Two curved ferrite magnets are glued in the 80 mm bore of a motor's tube. Between their facing edges, on each side, I want a part that keeps them apart should the glue let go.

Measure from the motor's axis. The magnets fill 31.5 to 40 mm radius. Their edges lie in radial planes 30° either side of the gap's middle, and each is notched back by 1° over a length of 40.4 mm. A 5 mm bolt runs along the middle of the gap at 34.5 mm radius and must not be touched. The armature turns inside at 30.8 mm radius.

Starting torque pushes each magnet sideways with about 35 N; aim for at least 100 N of spread. The part slides in lengthwise past the unnotched edges; a ramp at both ends of each edge, 1.5 mm deep and 6 mm long, leads it in. It lives at about 90 °C. 24,000 a year.

A spring does this best, because it takes up the tolerance of ground ferrite. I form a shallow channel from 0.5 mm spring steel strip on the multi-slide, open towards the axis, so the bolt passes inside with about 2.3 mm to spare.

The clip is 40 mm long, which leaves 0.2 mm at each end of the notches, and they keep it from creeping along. The legs' tips sit at 33.5 mm radius, 2.5 mm clear of the armature. From there the legs lean away from the magnets, so only the tips bear. The corners stand at 28°, at least 1.4 mm short of the unnotched edges, which gives the legs room to close on the way in.

The back is two flats meeting in a ridge that lies close to the tube. Legs and back are formed wider than they sit. I estimate 150 N at the tips, to be tested.

The part in FreeCAD (millimetres):

```python
"""Magnet clip. A sprung channel: the tips of its splayed legs push the magnets apart, and a through bolt passes inside it."""

from math import cos, radians, sin, tan

import FreeCAD as App
import Part
from FreeCAD import Vector

TUBE_BORE = 80
MAGNET_ARC = 120
CLIP_T, CLIP_L, CLIP_R, CLIP_LEG = 0.5, 40, 2, 6.5
CLIP_HALF_ARC = 90 - MAGNET_ARC / 2
CLIP_BACK_ARC = CLIP_HALF_ARC - 2  # the corners stand clear of the magnets, so that the legs have room to spring
CLIP_NOTCH = 1


def polar(r, angle, z=0):
    return Vector(r * cos(radians(angle)), r * sin(radians(angle)), z)


def clip_corners():
    """Tip, corner and ridge on the outer face of one half of a magnet clip."""
    return polar(TUBE_BORE / 2 - CLIP_LEG, CLIP_HALF_ARC + CLIP_NOTCH), polar(TUBE_BORE / 2, CLIP_BACK_ARC), polar(TUBE_BORE / 2, 0)


def bend(before, corner, after, radius):
    """Centre of a rounded corner, and the start, middle and end of its arc."""
    u = (before - corner).normalize()
    v = (after - corner).normalize()
    half = u.getAngle(v) / 2
    inward = (u + v).normalize()
    centre = corner + inward * (radius / sin(half))
    reach = radius / tan(half)
    return centre, [corner + u * reach, centre - inward * radius, corner + v * reach]


def rounded_path(points):
    """Lines and arcs in turn; each arc takes three of the points."""
    edges = [Part.LineSegment(points[0], points[1]).toShape()]
    for i in range(1, len(points) - 1, 3):
        edges.append(Part.Arc(points[i], points[i + 1], points[i + 2]).toShape())
        edges.append(Part.LineSegment(points[i + 2], points[i + 3]).toShape())
    return edges


tip, corner, ridge = clip_corners()
path = [tip, corner, ridge, Vector(corner.x, -corner.y, 0), Vector(tip.x, -tip.y, 0)]

outer, inner = [], []
for before, point, after in zip(path, path[1:], path[2:]):
    centre, arc = bend(before, point, after, CLIP_R + CLIP_T)
    outer += arc
    inner += [centre + (p - centre) * (CLIP_R / (CLIP_R + CLIP_T)) for p in arc]

# the ends of the legs are square to them
inner = [path[0] + inner[0] - outer[0]] + inner + [path[-1] + inner[-1] - outer[-1]]
outer = [path[0]] + outer + [path[-1]]

edges = rounded_path(outer)
edges.append(Part.LineSegment(outer[-1], inner[-1]).toShape())
edges += rounded_path(inner[::-1])
edges.append(Part.LineSegment(inner[0], outer[0]).toShape())

clip = Part.Face(Part.Wire(edges)).extrude(Vector(0, 0, CLIP_L))

result = clip
Part.show(result)
```
